Lower half of the controller box worn behind the waist, 5 a year.

Datum: box centre on the belt, x sideways, y up, z away from the body.
- Belt: four M4 button-head screws at (±21, ±11), heads 2.2 mm high, driven from inside.
- Board: 80 × 62 × 1.6 mm, four M3 screws at (±27, ±26). Plugs stand out 2 mm past its short edges, and their leads need room to bend.
- Lid: 104 × 72 mm, four M3 screws at (±46, ±30). Its rim is notched for the upper part of the 4 mm and 3 mm leads.
- Leads leave 2.6 mm above the board's top. At each end: 4 mm diameter at y = 11, and 2.4 mm at y = −8 and −18. At the lower edge: 3 mm at x = 0 and 13.

Leads may be tugged as the wearer walks, and the plugs must not feel it. The lid will come off often. The belt gives 90 mm of height.

The board is plugged up before closing, so the leads lie in eight notches open at the rim, each 0.7 mm wider than its lead. A cable tie on the lead stops against the inside of the wall and takes any tug.

The tray is 104 × 72 × 13.4 mm with 2.4 mm walls. That leaves 9.6 mm beyond each end of the board for plugs and bending leads. The floor is 4 mm thick under the belt screws. Posts hold the board 8 mm up, 1.8 mm clear of the screw heads below it.

Screws that come out often would wear a printed thread, so the four board posts and four corner posts have 4 mm holes, 6 mm deep, for melted-in M3 inserts. The corner posts merge into the walls.

PETG printing suits five a year. The part stands on its floor with everything rising from it, and the notches open upward, so it needs no supports.

The model, in CadQuery:

```python
"""Box base."""

import cadquery as cq

LEFT, RIGHT = 1, -1  # the wearer's sides; he faces -z, and his left is at -x
BOTH = (LEFT, RIGHT)
ANCHOR_PITCH = (42, 22)
ANCHOR_THREAD = 4
PRINT_PLAY = 0.7  # on the diameter of printed holes and slots
LEAD_D, POD_LEAD_D, CORD_D = 2.4, 4, 3
BOX_L = 104
BOX_W = 72
BOX_R = 6
BOX_WALL = 2.4
BOX_FLOOR = 4
BOX_H = 13.4
LID_SCREWS, BOARD_SCREWS = (92, 60), (54, 52)
BOARD_L = 80
BOARD_T = 1.6
BOARD_Z = 8
INSERT_D = 4
SUPPLY_WIRE_D = 1.5
WIRE_Z = BOARD_Z + BOARD_T + 2.6
LEG_SOCKETS = {"pod": (11, 8, POD_LEAD_D), "gyro": (-8, 3, LEAD_D), "heel": (-18, 2, LEAD_D)}  # y, ways, its lead's diameter
SOCKETS = {(name, side): (-side * BOARD_L / 2, y, 90 + 90 * side, ways, lead) for side in BOTH for name, (y, ways, lead) in LEG_SOCKETS.items()}  # mouth's x and y, way it faces, ways, lead
SOCKETS |= {"supply": (0, -25, 270, 4, 2 * SUPPLY_WIRE_D), "stop": (13, -25, 270, 5, CORD_D)}  # these carry 24 V: their outer ways are empty, and key them against the sensors' plugs


def socket(name):
    """A socket's mouth on the board's top, x the way it faces, in the box's frame."""
    x, y, facing, *_ = SOCKETS[name]
    return cq.Location((x, y, BOARD_Z + BOARD_T), (0, 0, 1), facing)


base = (
    cq.Workplane("XY")
    .box(BOX_L, BOX_W, BOX_H, centered=(True, True, False))
    .edges("|Z")
    .fillet(BOX_R)
)
lid_posts = cq.Workplane("XY").rarray(*LID_SCREWS, 2, 2).circle(4.5).extrude(2 * BOX_H)
pocket = (
    cq.Workplane("XY", origin=(0, 0, BOX_FLOOR))
    .box(BOX_L - 2 * BOX_WALL, BOX_W - 2 * BOX_WALL, BOX_H, centered=(True, True, False))
    .edges("|Z")
    .fillet(BOX_R - BOX_WALL)
    .cut(lid_posts)
)
base = base.cut(pocket)
base = base.union(cq.Workplane("XY").rarray(*BOARD_SCREWS, 2, 2).circle(4).extrude(BOARD_Z))
for pitch, top in ((BOARD_SCREWS, BOARD_Z), (LID_SCREWS, BOX_H)):
    base = base.cut(
        cq.Workplane("XY", origin=(0, 0, top)).rarray(*pitch, 2, 2).circle(INSERT_D / 2).extrude(-6)
    )
base = base.cut(
    cq.Workplane("XY").rarray(*ANCHOR_PITCH, 2, 2).circle((ANCHOR_THREAD + PRINT_PLAY) / 2).extrude(BOX_H)
)
for name, (*_, lead) in SOCKETS.items():  # notches for the leads; a tie on each lead stops against the wall
    width = lead + PRINT_PLAY
    notch = (
        cq.Workplane("YZ")
        .center(0, BOX_H - BOARD_Z - BOARD_T)
        .slot2D(2 * (BOX_H - WIRE_Z) + width, width, 90)
        .extrude(14)
    )
    base = base.cut(cq.Workplane(obj=notch.val().moved(socket(name))))

result = base
```
